Fitters open this lid to reach a motor's feedback board, then close it again against coolant to IP65. It covers a 79.4 mm round opening in a cast cover whose rim is about 91 mm across, with four M3 threads, 7 mm deep, at radius 45 mm on the diagonals, and it squeezes a 2 mm rubber gasket down to 1.6 mm. The rubber insulates the lid, so its four screws must earth it to the cover. Rented motors get knocked and run at about 110 °C; 2,000 a year.

A flat plate does this job, so it is laser cut from 3 mm 5052-H32 sheet, tumbled and painted, with the seats under the four screw heads masked to stay bare for the earth. No tooling is needed and the outline is free.

The screws sit almost on the rim's edge, so the 91 mm disc grows four ears of 4 mm radius round them. That leaves 2.3 mm of metal outside each 3.4 mm hole, and 2 mm fillets blend the ears into the disc.

The plate still bows a little between screws 64 mm apart, and the thick gasket is there to follow it. With an M3 x 10 screw, 3 mm of lid and 1.6 mm of rubber leave 5.4 mm in the thread, which stays inside the 7 mm depth.

CAD program (build123d, mm):

```python
"""Cover lid."""

import math
from build123d import *

CLEAR = {3: 3.4, 4: 4.5, 5: 5.5, 6: 6.6, 8: 9}
DIAGONALS = (45, 135, 225, 315)
LID_D, LID_T, LID_SCREW_R, LID_EAR = 91, 3, 45, 4


def polar(r, angle):
    return r * math.cos(math.radians(angle)), r * math.sin(math.radians(angle))


def circle_of(r, angles=DIAGONALS):
    return [polar(r, a) for a in angles]


thickness = LID_T
bore = 0

with BuildPart() as lid:
    with BuildSketch() as plan:
        Circle(LID_D / 2)
        with Locations(*circle_of(LID_SCREW_R)):
            Circle(LID_EAR)
        fillet([v for v in plan.vertices() if abs(math.hypot(v.X, v.Y) - LID_D / 2) < 0.01 and abs(v.Y) > 1], 2)
        with Locations(*circle_of(LID_SCREW_R)):
            Circle(CLEAR[3] / 2, mode=Mode.SUBTRACT)
        if bore:
            Circle(bore / 2, mode=Mode.SUBTRACT)
    extrude(amount=thickness)

result = lid.part
```
